On the boom's nose sits a carriage with an upright guide sleeve on each side. Two webs, one in front of the sleeve and one behind, join each sleeve to the carriage. All four are to be identical.

Datum: the carriage's middle plane and bottom edge. The carriage's cheek has its outer face at 114.5 mm and is 320 mm high. The sleeve is 70 mm in diameter, with its axis at 250 mm, and runs from 10 mm below the datum to 180 above. One web also carries a sealed electronics box with two M6 bolts, 190 mm out, at heights of 20 and 156 mm.

Concrete drags each sleeve's guide forward with 2.5 kN, up to 1.0 m below the sleeve's middle. A stall at 180 bar gives 4.5 kN. Slurry splashes everywhere. 240 a year.

The drag twists the sleeve with 2.5 kN m. Two webs touching its front and back, their centres 76 mm apart, turn that into 33 kN up in one and down in the other. Each web takes this twist on edge, where thin plate is strong: 6 mm S355, laser-cut.

At the cheek, 135 mm from the sleeve's axis, bending is 33 kN × 0.135 m / (6 × 310² / 6 mm³) = 46 MPa, and 83 at a stall. So the root is 310 mm high, almost the whole cheek. Toward the sleeve the moment fades, and the web slopes down to 172 mm, just short of the sleeve's top.

The drag also pushes the webs flatwise, with 1.25 kN each. Held at cheek and sleeve, a web bends into an S, with 1.25 kN × 0.0675 m = 84 N m at each end. At the cheek that adds 84 N m / (310 × 6² / 6 mm³) = 45 MPa, 92 in all; at the sleeve, where the web is only 172 mm high, it gives 82. A stall makes these 165 and 147, still under half of the steel's 355. This share grows with the square as the plate gets thinner, so 6 mm should stay.

Its outer edge lies at 260 mm, 10 mm past the sleeve's axis, so the line of contact falls inside the plate and can be welded.

Two holes are tapped M6 for the box. All four webs have them, so that one part fits every place.

The model, in build123d:

```python
"""Carriage web."""

import math
from build123d import *

CARRIAGE_Y = 102.5
CARRIAGE_T = 12
CARRIAGE_Z = 780
CARRIAGE_H = 320
WEB_T = 6
GUIDE_Y = 250
SLEEVE_L = 190
BOX_Y = 190
BOX_Z = 868
BOX_BOLT_Z = 68
BOTH = (-1, 1)


def outline(*corners, r=0, mode=Mode.ADD):
    """A polygon in the open sketch. A corner's third number is its radius, or its chamfer if negative; r holds for the others."""
    spots, edges, ends = [Vector(*c[:2]) for c in corners], [], []
    for k, (corner, p) in enumerate(zip(corners, spots)):
        size = corner[2] if len(corner) > 2 else r
        a, b = (spots[k - 1] - p).normalized(), (spots[(k + 1) % len(spots)] - p).normalized()
        half = math.radians(a.get_angle(b)) / 2
        back = size / math.tan(half) if size > 0 else -size
        ends.append((p + a * back, p + b * back))
        if size > 0:
            edges.append(Edge.make_three_point_arc(p + a * back, p + (a + b).normalized() * (size / math.sin(half) - size), p + b * back))
        elif size < 0:
            edges.append(Edge.make_line(*ends[-1]))
    edges += [Edge.make_line(a[1], b[0]) for a, b in zip(ends, ends[1:] + ends[:1]) if (a[1] - b[0]).length > 1e-6]
    add(Face(Wire.combine(edges)[0]), mode=mode)


def holes(d, *spots):
    with Locations(*spots):
        Circle(d / 2, mode=Mode.SUBTRACT)


root = CARRIAGE_Y + CARRIAGE_T
with BuildPart() as plate:
    with BuildSketch():
        outline((root, 0), (GUIDE_Y + 10, 0, 5), (GUIDE_Y + 10, SLEEVE_L - 18, 5), (GUIDE_Y - 30, SLEEVE_L - 10, 30), (root + 12, CARRIAGE_H - 10, 8), (root, CARRIAGE_H - 10))
        holes(6, *[(BOX_Y, BOX_Z + z * BOX_BOLT_Z - CARRIAGE_Z) for z in BOTH])
    extrude(amount=WEB_T)

result = plate.part
```
